This case holds the charging electronics inside a robot's rear wall and takes the blow when the robot backs into its dock: 470 N inward on the lower contact. One each, 300 a year.

Datum: the wall's inner face, at the unit's centre; x across, y up.

- Wall: M4 studs at (±48, ±58) with 5.5 mm collars 1 mm high. They may be 0.5 mm out of place, and the contacts must still sit centred in the wall's openings.
- Two contact carriers bear on the case from outside, at y = -5 and -28. Each has a 10 mm sleeve that passes inward, and takes 2.9 mm screws from inside at x = ±20.
- An infrared window's flange, 108 x 22 and 1.5 thick, lies on the wall at y = 34.
- Circuit board 120 x 88, 12 mm from the wall; M3 holes at (±54, 10) and (±54, -38).
- A lid, 126 wide, ends 35 mm from the wall.

An electronics tray begins at 39 mm.

The dock's push decides material and thickness. Between the studs, 470 N at y = -28 gives 470 × 30 × 86 / 116 = 10.5 N·m. On the 114 mm of 2 mm sheet left beside that row's holes, this is about 137 MPa, against 235 for S235. The folded sides, left out of this sum, stiffen the plate in the same direction and carry the bending past the window's opening.

So it is one laser-cut piece, 132 wide and 100 high, with both sides bent up to 35.1 mm, level with the lid. Zinc plating follows.

Four ears with round corners reach past the top and bottom edges to the studs, so the nuts stay accessible with the lid on. Their holes are 7 mm, which gives 0.75 mm of play round each collar to centre the contacts before tightening.

The window's opening runs under the two upper ears, and sets their width. Ears 16 mm wide, centred on the studs, would end at x = ±56 and keep a neck only 4.7 mm wide to the folded side. Each upper stud holds 470 × 30 / 116 / 2 = 61 N, 10.7 mm from that neck; bending (208 MPa) and twist (75 MPa in shear) together would make 245 MPa, against 235, and 347 MPa if the push lands on one end of the contact, 20 mm off centre.

So the ears are 22 mm wide and run outward to x = ±62, where the bends begin; the neck is then 8.8 mm wide. With the push off centre, the nearer upper stud holds 470 × 30 / 116 × (1/2 + 20/96) = 86 N, 14.4 mm from the neck. Bending is 86 × 14.4 / (8.8 × 2² / 6) = 211 MPa, and with the twist (24 MPa in shear) it makes 215 MPa, the most that the neck bears. The lower ears have the same outline.

A 110 x 24 opening clears the window's flange, so the case lies flat on the wall. The 11 mm sleeve holes leave 0.5 mm all round. Four 4.2 mm holes take pressed standoffs for the board.

CAD program (OpenSCAD, mm):

```openscad
// Charging case.

$fn = 96;
eps = 0.01;

CLEAR_M3 = 3.4;  // clearance hole for an M3 thread
CLINCH_STANDOFF_D = 4.2;
IR_Z = 139;
IR_L = 100;
IR_H = 14;
CONTACT_ZS = [100, 77];
PANE_LAP = 4;
BOARD_T = 1.6;
DOCK_Z = 105;
DOCK_W = 132;
DOCK_H = 100;
DOCK_T = 2;
DOCK_LID_T = 1.5;
DOCK_STANDOFF = 12;
DOCK_SPACER = 20;
DOCK_DEPTH = DOCK_STANDOFF + BOARD_T + DOCK_SPACER + DOCK_LID_T;
DOCK_EAR = 16;
DOCK_STUDS = [96, 116];
DOCK_STUD_HOLE = 7;  // the unit is set to the shell's openings in these holes
DOCK_EAR_OUT = 6;  // the ears run this much further outward, to where the bends begin
DOCK_SCREWS = [for (y = [10, -38], x = [54, -54]) [x, y]];
CARRIER_SCREWS = 40;
SLEEVE_CASE_HOLE = 11;

SIDES = [1, -1];
CONTACT_ROWS = [for (z = CONTACT_ZS) [0, z - DOCK_Z]];
CARRIER_HOLES = [for (row = CONTACT_ROWS, s = SIDES) [s * CARRIER_SCREWS / 2, row[1]]];

module rounded_rectangle(width, height, radius) {
    offset(r = radius)
        square([width - 2 * radius, height - 2 * radius], center = true);
}

// A trough's filled section, rounded at its two lower corners.
module trough(width, bottom, top, radius) {
    hull() {
        for (s = SIDES)
            translate([s * (width / 2 - radius), bottom + radius])
                circle(radius);
        translate([-width / 2, bottom + radius])
            square([width, top - bottom - radius]);
    }
}

// The section of the bent sheet; the inner radius is one thickness.
module bent_section() {
    difference() {
        trough(DOCK_W, 0, DOCK_DEPTH, 2 * DOCK_T);
        trough(DOCK_W - 2 * DOCK_T, DOCK_T, DOCK_DEPTH + eps, DOCK_T);
    }
}

module ears() {
    for (s = SIDES)
        translate([s * (DOCK_STUDS[0] + DOCK_EAR_OUT) / 2, 0])
            rounded_rectangle(DOCK_EAR + DOCK_EAR_OUT, DOCK_STUDS[1] + DOCK_EAR, DOCK_EAR / 2);
}

module openings() {
    translate([0, IR_Z - DOCK_Z])
        rounded_rectangle(IR_L + 2 * PANE_LAP + 2, IR_H + 2 * PANE_LAP + 2, 2);
    for (p = CONTACT_ROWS)
        translate(p) circle(d = SLEEVE_CASE_HOLE);
    for (p = CARRIER_HOLES)
        translate(p) circle(d = CLEAR_M3);
    for (p = DOCK_SCREWS)
        translate(p) circle(d = CLINCH_STANDOFF_D);
    for (x = SIDES, y = SIDES)
        translate([x * DOCK_STUDS[0] / 2, y * DOCK_STUDS[1] / 2])
            circle(d = DOCK_STUD_HOLE);
}

module case() {
    difference() {
        union() {
            rotate([90, 0, 0])
                linear_extrude(DOCK_H, center = true)
                    bent_section();
            // ears for the shell's studs, wide enough to pass the window's opening
            linear_extrude(DOCK_T)
                ears();
        }
        translate([0, 0, -eps])
            linear_extrude(DOCK_T + 2 * eps)
                openings();
    }
}

case();
```
